Requirements for the arm of a small spinning toy robot, which hangs from the end of its shoulder beam:

- It turns on a split peg that points down from the beam's underside: 7.2 mm across, 7.6 mm over sprung pads 3.2 to 3.6 mm down, 4.8 mm long. At its root is a collar 7.8 mm across and 0.7 mm high, which narrows to the shank over the next 0.4 mm. The peg's friction holds the pose.
- Near the pivot there are 5.2 mm of height below the beam, out to 5 mm from the pivot's axis.
- The elbow has a fixed bend. The hand is at least 38 mm from the pivot and looks like a gripper.
- The hand takes the same peg from either face.
- One shape must serve as left and right arm.
- The arm weighs no more than 3 g. While the body spins, the shoulder sees about 1 N mm.
- It survives falls from 0.8 m, and is smoke-clear.
- We need 100,000 a year.

One shape for both sides means that the arm must look and work the same turned over. So I make it symmetrical about its mid-plane, 5 mm thick, which just takes the 4.8 mm peg and fits the height under the beam.

The upper arm is 20 mm and the forearm 29.5 mm, with a 63° bend, which puts the hand 42 mm from the pivot. A solid bar would be heavy and would sink in moulding. Instead a 1.4 mm web carries zigzag ribs 1.1 mm wide on both faces. The elbow is cored the same way: a pocket 1.8 mm deep in each face follows the bend, and leaves a 1.4 mm web and a rim about 1.1 mm wide there too. Dishes only 0.7 mm deep would leave the elbow 3.6 mm thick, and it could sink or hold a void that shows in clear plastic. Round dishes 1.8 mm deep would still leave lumps over 3 mm thick beside them.

Polycarbonate gives the clear look and takes the falls. The eye has 1.3 mm of wall round a 7.3 mm bore. So short a bore is straight all the way between its mouths, because the pads press near its far end. The peg keeps the eye stretched for good, so it needs a long-term test.

A 1.3 mm slot runs from the hand's socket to the front and parts it into two jaws. The mould is two like halves that part in the plane of the web, with no slides.

The part in CadQuery (millimetres):

```python
"""Arm. The same on both faces, so that it serves turned over for the other side.

The origin is on the pivot's axis at mid-thickness, 2.5 mm below the beam's underside.
"""

from math import radians, sqrt, tan
import cadquery as cq

PITCH = 10
BEAM_W = 9.9  # rounded ends on neighbouring pivots just pass each other
MOUTH_D, MOUTH_DEEP, MOUTH_DRAFT = 8, 0.85, 3
BORE_D = 7.3  # the land that the pads press on has no draft
DRAFT = 1
EDGE_R = 0.3
ARM_T, ARM_W, ARM_WEB, ARM_RIB = 5, 9.2, 1.4, 1.1
UPPER_ARM, FOREARM, ELBOW_BEND = 20, 29.5, 63
ELBOW_POCKET = [(4.25, 3.5), (-0.9, 3.5), (-2.65, 2.45), (-4.95, -2), (1.3, -5.15), (2.15, -3.5), (4.25, -3.5)]  # about the elbow, with x down the forearm; it follows the bend, a rib's width inside the edge
CLAW = [(-5, ARM_W / 2), (0.8, 7.5), (6.9, 4.5), (5.7, 0.6)]  # half of the hand, about its socket
CLAW_POCKET, CLAW_POCKET_DEEP = [(0.2, 5), (4.2, 3.3), (5.3, 4.2), (0.9, 6.4)], 1.2
TRUSS = {"upper arm": (5, 15.4, 1), "forearm": (4.8, 24.4, 2)}  # from, to, bays


def slope(angle):
    return tan(radians(angle))


def placed(place, x, y):
    """The point (x, y) of place, in the arm's plane."""
    return (place * cq.Location((x, y, 0))).toTuple()[0][:2]


def through_socket(length):
    """A socket with a mouth at each end, about z = 0."""
    top = length / 2
    r, mouth = BORE_D / 2, MOUTH_D / 2 - MOUTH_DEEP * slope(MOUTH_DRAFT)
    side = [(MOUTH_D / 2, 0), (mouth, MOUTH_DEEP), (r, MOUTH_DEEP + mouth - r)]
    points = [(0, top), *[(x, top - d) for x, d in side], *[(x, d - top) for x, d in side[::-1]], (0, -top)]
    return cq.Workplane("XZ").polyline(points).close().revolve(360, (0, 0, 0), (0, 1, 0))


def truss(start, end, bays):
    """Three-cornered pockets between zigzag ribs, along x."""
    y, bay = (ARM_W - ARM_RIB) / 2, (end - start) / bays
    nodes = [(start, y), *[(start + k * bay / 2, y if k % 2 else -y) for k in range(2 * bays + 1)], (end, y)]
    pockets = cq.Sketch()
    for k in range(len(nodes) - 2):
        corners = nodes[k : k + 3][:: -1 if k % 2 else 1]
        triangle = cq.Wire.makePolygon([cq.Vector(*p) for p in corners], close=True)
        pockets = pockets.face(triangle.offset2D(-ARM_RIB / 2, "intersection")[0])
    return pockets.vertices().fillet(EDGE_R)


def pocket(place, sketch, depth):
    """A drafted cutter, down from the top face at place."""
    return cq.Workplane(cq.Plane(top * place)).placeSketch(sketch).extrude(-depth, taper=DRAFT)


elbow = cq.Location((UPPER_ARM, 0, 0), (0, 0, 1), -ELBOW_BEND)
half_bend = cq.Location((UPPER_ARM, 0, 0), (0, 0, 1), -ELBOW_BEND / 2)
hand = elbow * cq.Location((FOREARM, 0, 0))
top = cq.Location((0, 0, ARM_T / 2))

neck = sqrt(BEAM_W**2 - ARM_W**2) / 2  # where the pivot's round end meets the arm's sides
crook = UPPER_ARM - ARM_W / 2 * slope(ELBOW_BEND / 2)  # the inner corner of the elbow
claws = [*[(x, -y) for x, y in CLAW], *CLAW[::-1]]
arm = (
    cq.Workplane("XY")
    .moveTo(neck, -ARM_W / 2)
    .lineTo(crook, -ARM_W / 2)
    .polyline([placed(hand, x, y) for x, y in claws], includeCurrent=True)
    .lineTo(*placed(elbow, 0, ARM_W / 2))
    .threePointArc(placed(half_bend, 0, ARM_W / 2), (UPPER_ARM, ARM_W / 2))
    .lineTo(neck, ARM_W / 2)
    .threePointArc((-BEAM_W / 2, 0), (neck, -ARM_W / 2))
    .close()
    .extrude(ARM_T / 2, taper=DRAFT)
)

for place, name in ((cq.Location(), "upper arm"), (elbow, "forearm")):
    arm = arm.cut(pocket(place, truss(*TRUSS[name]), (ARM_T - ARM_WEB) / 2))

bend = cq.Sketch().polygon([*ELBOW_POCKET, ELBOW_POCKET[0]]).vertices().fillet(EDGE_R)
arm = arm.cut(pocket(elbow, bend, (ARM_T - ARM_WEB) / 2))

jaw = [*CLAW_POCKET, CLAW_POCKET[0]]
jaws = cq.Sketch().polygon(jaw).polygon([(x, -y) for x, y in jaw[::-1]]).vertices().fillet(EDGE_R)
arm = arm.cut(pocket(hand, jaws, CLAW_POCKET_DEEP))

gap = cq.Workplane(cq.Plane(hand)).box(PITCH, 2 * CLAW[-1][1] + 0.1, ARM_T, centered=(False, True, True))
arm = arm.cut(gap).mirror("XY", union=True)

socket = through_socket(ARM_T)
arm = arm.cut(socket).cut(cq.Workplane(obj=socket.val().moved(hand)))

result = arm
```
